- A small gear for the shaft of a 400 W servo motor. Three such motors drive a robot's wrist axes, and one gear should suit all.
- Shaft: 11 mm, 30 mm long from the motor's face, with a 4 x 4 x 14 mm key centred 21 mm from the face.
- Mating wheels: module 1, 20°, 10 mm wide, with 116, 36 and 30 teeth at centre distances of 70, 30 and 27 mm.
- The wheels lie 18 to 28, 20 to 30 and 13 to 23 mm from the motor's face.
- Motor and gear go in together through a 30 mm bore.
- Peak torque 3.5 N m, reversing, up to 6,000 rpm, in grease.
- 180 a year.

The three centre distances all lead to 24 teeth of module 1. The tip is then 26 mm across and passes the 30 mm bore.

The teeth are 11 mm wide and a 20 mm hub adds 7 mm. With the teeth at the shaft's end they cover 19 to 30 mm from the motor; turned round, they cover 12 to 23 mm. So one gear serves all three wheels, and the keyway runs right through to allow it. The first wheel is met over 9 mm.

The tooth force is 3.5 N m / 0.012 m = 290 N, which gives about 96 MPa at the root. Reversing load and wear still ask for hard flanks, so the gear is turned and hobbed from 16MnCr5, case hardened, and ground in the bore.

The key carries the torque. An M3 set screw in the hub, opposite the keyway, only keeps the gear from sliding. Above the keyway 3.5 mm of metal remains under the teeth.

The part in FreeCAD (millimetres):

```python
"""Motor pinion. z = 0 is its toothed end: 30 mm from the motor's face, or 12 mm with the gear turned round."""

import math
import FreeCAD as App
import Part
from FreeCAD import Vector

X, Z = Vector(1, 0, 0), Vector(0, 0, 1)
LEAD = 0.5

module, count, width = 1, 24, 11
hub, length = 20, 18
shaft = 11
key_width, key_height, key_sunk = 4, 4, 2.5  # DIN 6885 A
m, thread = 3, 4.5


def polar(r, angle):
    return Vector(r * math.cos(math.radians(angle)), r * math.sin(math.radians(angle)), 0)


def spaced(count, first=0):
    return [first + 360 * k / count for k in range(count)]


def teeth(module, count, backlash=0.08):
    """The face of a 20 degree involute spur gear, a tooth on +x."""
    pitch = module * count / 2
    base, root, tip = pitch * math.cos(math.radians(20)), pitch - 1.25 * module, pitch + module

    def unrolled(r):
        angle = math.acos(min(base / r, 1))
        return math.tan(angle) - angle

    def half(r):
        return math.degrees((math.pi * module / 2 - backlash) / (2 * pitch) + unrolled(pitch) - unrolled(r))

    edges = []
    for a in spaced(count):
        up, down = ([polar(r, a + side * half(r)) for r in (root, pitch, tip)] for side in (-1, 1))
        edges += [
            Part.Arc(*up).toShape(),
            Part.LineSegment(up[2], down[2]).toShape(),
            Part.Arc(*down[::-1]).toShape(),
            Part.LineSegment(down[0], polar(root, a + 360 / count - half(root))).toShape(),
        ]
    return Part.Face(Part.Wire(edges))


def keyway_top(d):
    return d / 2 + key_height - key_sunk + 0.2


wheel = teeth(module, count).extrude(Z * width)
wheel = wheel.fuse(Part.makeCylinder(hub / 2, length - width, Z * width)).removeSplitter()
wheel = wheel.cut(Part.makeCylinder(shaft / 2, length))

# the full circles at both ends: the bore's two and the hub's outer one
rims = [e for e in wheel.Edges
        if len(e.Vertexes) == 1 and min(abs(e.CenterOfMass.z), abs(e.CenterOfMass.z - length)) < 1e-4]
wheel = wheel.makeChamfer(LEAD, rims)

# keyway
wheel = wheel.cut(Part.makeBox(keyway_top(shaft), key_width, length, Vector(0, -key_width / 2, 0)))

# set screw, through into the bore
wheel = wheel.cut(Part.makeCylinder(m / 2, thread + 1, Vector(-10, 0, 14.5), X))

result = wheel
Part.show(result)
```
